At its front end a gantry beam, 200 mm square with a 4 mm wall, goes over into a nose that is only 100 mm deep. The nose is flush with the beam's top and runs 220 mm further forward. Below it the beam's end is open, and overspray would collect inside. This part closes that opening, from the beam's underside up to the nose's underside 100 mm higher. A cheek 4 mm thick closes each side and must stay within the beam's width. The part carries no working load. It must not reach past the nose. 48 a year are wanted.

Only a lid is asked for, but it has to join two depths of beam. It is one strip of 4 mm S235, cut by laser, bent once, welded on and painted with the beam. Four millimetres matches the beam's wall, so both sides of the weld heat alike.

The lower leg stands upright against the beam's end for 40 mm. From there the strip leans forward, 50 mm over the remaining 60 mm of height, and meets the nose's underside. The slope leaves no square pocket under the nose where paint dust would gather out of a cloth's reach.

The bend is about 40° with an inner radius of 4 mm, equal to the thickness. The width of 192 mm is the beam's 200 less the two cheeks.

The part in CadQuery (millimetres):

```python
"""Beam chin."""

import math

import cadquery as cq

BEAM = 200
NOSE_H = 100
CHIN_T, CHIN_LIP, CHIN_REACH = 4, 40, 50

CHIN_H = BEAM - NOSE_H
CHIN_W = BEAM - 2 * CHIN_T
CHIN_PATH = [(0, 0), (0, CHIN_LIP), (-CHIN_REACH, CHIN_H)]  # the face toward the beam, which is the bend's outside: x from the beam's end, forward is minus; y up from the beam's underside

lean = math.atan2(CHIN_REACH, CHIN_H - CHIN_LIP)
inside_bend = (-CHIN_T, CHIN_LIP - CHIN_T * math.tan(lean / 2))
inside_end = (-CHIN_REACH - CHIN_T * math.cos(lean), CHIN_H - CHIN_T * math.sin(lean))

chin = (
    cq.Workplane("XY")
    .polyline([*CHIN_PATH, inside_end, inside_bend, (-CHIN_T, 0)])
    .close()
    .extrude(CHIN_W)
    .edges(cq.selectors.NearestToPointSelector((0, CHIN_LIP, CHIN_W / 2)))
    .fillet(2 * CHIN_T)
    .edges(cq.selectors.NearestToPointSelector((*inside_bend, CHIN_W / 2)))
    .fillet(CHIN_T)
)

result = chin
```
